- Joins a motor's outer magnet ring to its shaft; 1,500 rpm, 3 N m peak. z = 0 is the front face of the joint's mounting flange; the rear is minus.
- Shaft: 15 mm with flats 14.1 apart, full width to z = −22.3. A 21 mm nut bears at z = −23.5.
- Bearing inner ring: rear face z = −20.17, 17.7 mm outside; clamped by this part.
- Iron ring: 75 mm bore, z = −19.5 to −22.7; 76.6 mm outside at its rear end.
- 42 magnets, 4.7 wide, equally spaced inside it, from z = −19.5 forward, 73.2 mm across their inner faces.
- Stator: 72.5 mm, ends at z = −19.5; coils to z = −21.
- Gear carrier: 48 mm, ends at z = −21.6, with a 22 mm bore.
- Cover: floor z = −24.7; a 21.6 to 23.6 mm collar rises to z = −23.9.
- 1,000 a year.

The hub crosses a narrow space between carrier and cover, so it is a dished disc only 1.4 mm thick. It clears the carrier by 0.5 mm and the coils by 1.1 mm. It is turned and parted from bar, then milled in one holding.

The flats decide the alloy. They bear over about 1.8 mm of length, so 3 N m gives a corner pressure near 375 MPa without help from nut friction. That is past the yield of 6061-T6 but within that of 7075-T6.

The rim is 75.06 mm, a 0.06 mm press in the iron ring, and is bonded as well because aluminium shrinks more than steel in the cold. Its front edge carries 42 notches, 4.8 mm wide, that space the magnets without a jig.

Six 19 mm windows save weight and give a grip against the magnets' pull. A rib outside the cover's collar leaves 0.3 mm and forms a dust labyrinth.

CAD program (build123d, mm):

```python
"""Rotor hub."""

from build123d import *

THICKNESS = 29.5
FACE_Z = 3.5  # the output face
BACK_Z = FACE_Z - THICKNESS
LEAD_IN = 0.3
PILOT_PLAY = 0.05
PIN_PLAY = 0.02
HUB_PRESS = 0.06
MAIN_BEARING = (45, 55, 6, 47.8, 52.2, 2.8, 32)  # 6709-2RS, on j6 seats in H6 bores
REAR_BEARING = (15, 24, 5, 17.7, 21.4, 2.4, 14)  # 6802-2RS
MAIN_ID, MAIN_OD, MAIN_W = MAIN_BEARING[:3]
REAR_ID, REAR_OD, REAR_W = REAR_BEARING[:3]
RING_PIN_L = 8
PIN_FLOAT = 0.2
DISC_T, DISC_FLOAT, WASHER_T = 4, 0.1, 0.38
CAGE_ROOM_L = 0.9
MAIN_FRONT_Z = 0.5  # of the outer ring
LAND_FRONT_Z = MAIN_FRONT_Z - MAIN_W - WASHER_T
LAND_REAR_Z = LAND_FRONT_Z - RING_PIN_L - PIN_FLOAT
GEAR_MID_Z = (LAND_FRONT_Z + LAND_REAR_Z) / 2
GEAR_FRONT_Z = GEAR_MID_Z + WASHER_T / 2 + DISC_T + DISC_FLOAT
GEAR_REAR_Z = 2 * GEAR_MID_Z - GEAR_FRONT_Z
REAR_FRONT_Z = GEAR_REAR_Z - CAGE_ROOM_L  # the faces of the rear shaft bearing
REAR_BACK_Z = REAR_FRONT_Z - REAR_W
SHAFT_END_Z = BACK_Z + 0.5  # shaft and nut stay inside the cover
FLATS = 14.1
NUT_T = 2
POLES = 42
STACK_L = 9
STACK_Z = -10.5
MAGNET_T = 1.5
MAGNET_W = 4.7
MAGNET_L = 10.5  # the magnets reach past the stack to the Hall latches, where their field outweighs that of the coils
ROTOR_BACK_Z = STACK_Z - STACK_L
ROTOR_NECK_D = 76.6
HUB_SEAT_D, HUB_RIM_ID, HUB_RIM_Z, HUB_LIP_Z = 75, 73.4, -18, -22.7
HUB_NOTCH_W, HUB_NOTCH_Z = MAGNET_W + 0.1, ROTOR_BACK_Z - 0.1  # a notch in the hub's rim spaces each magnet
HUB_BACK_Z = SHAFT_END_Z + NUT_T
HUB_FRONT_Z, HUB_NOSE_D, HUB_BOSS_D, HUB_BOSS_Z = -22.1, 17.6, 20.6, -21
HUB_RIB_ID, HUB_RIB_OD, HUB_RIB_Z = 24.2, 26.2, -24.3
HUB_WINDOWS, HUB_WINDOW_D, HUB_WINDOW_PCD = 6, 19, 47
HUB_SECTION = [
    (0, REAR_BACK_Z), (HUB_NOSE_D, REAR_BACK_Z), (HUB_NOSE_D, HUB_BOSS_Z), (HUB_BOSS_D, HUB_BOSS_Z), (HUB_BOSS_D, HUB_FRONT_Z),
    (HUB_RIM_ID, HUB_FRONT_Z), (HUB_RIM_ID, HUB_RIM_Z), (HUB_SEAT_D - PILOT_PLAY, HUB_RIM_Z, LEAD_IN), (HUB_SEAT_D - PILOT_PLAY, HUB_NOTCH_Z),
    (HUB_SEAT_D + HUB_PRESS, HUB_NOTCH_Z - LEAD_IN), (HUB_SEAT_D + HUB_PRESS, HUB_LIP_Z), (ROTOR_NECK_D, HUB_LIP_Z), (ROTOR_NECK_D, HUB_BACK_Z, LEAD_IN),
    (HUB_RIB_OD, HUB_BACK_Z), (HUB_RIB_OD, HUB_RIB_Z), (HUB_RIB_ID, HUB_RIB_Z), (HUB_RIB_ID, HUB_BACK_Z), (0, HUB_BACK_Z)]
UP = (Align.CENTER, Align.CENTER, Align.MIN)


def spaced(count, start=0):
    return [start + 360 * k / count for k in range(count)]


def circle_of(pcd, angles, z=0):
    """Places on a pitch circle, each turned with its angle."""
    return [Rot(0, 0, a) * Pos(pcd / 2, 0, z) for a in angles]


def outline(section):
    """The (radius, z) corners of a half section, with its chamfers cut."""
    corners, points = [Vector(c[0] / 2, c[1]) for c in section], []
    for k, (corner, given) in enumerate(zip(corners, section)):
        if len(given) == 3:
            points += [corner + (other - corner).normalized() * given[2] for other in (corners[k - 1], corners[(k + 1) % len(corners)])]
        else:
            points.append(corner)
    return [(p.X, p.Y) for p in points]


def half_section(section):
    with BuildSketch(Plane.XZ) as sketch:
        Polygon(*outline(section)[::-1], align=None)
    return sketch.sketch


with BuildPart() as hub:
    revolve(half_section(HUB_SECTION), Axis.Z)
    with BuildSketch(Plane.XY.offset(HUB_BACK_Z)):
        Circle((REAR_ID + PIN_PLAY) / 2)
        Rectangle(2 * REAR_ID, FLATS + PILOT_PLAY, mode=Mode.INTERSECT)
        with PolarLocations(HUB_WINDOW_PCD / 2, HUB_WINDOWS):
            Circle(HUB_WINDOW_D / 2)
    extrude(amount=-HUB_BACK_Z, mode=Mode.SUBTRACT)
    chamfer(hub.faces().filter_by(Plane.XY).sort_by(Axis.Z)[-2].inner_wires()[0].edges(), LEAD_IN)
    with Locations(circle_of(HUB_SEAT_D, spaced(POLES), HUB_NOTCH_Z)):
        Box(2 * MAGNET_T, HUB_NOTCH_W, MAGNET_L, align=UP, mode=Mode.SUBTRACT)

result = hub.part
```
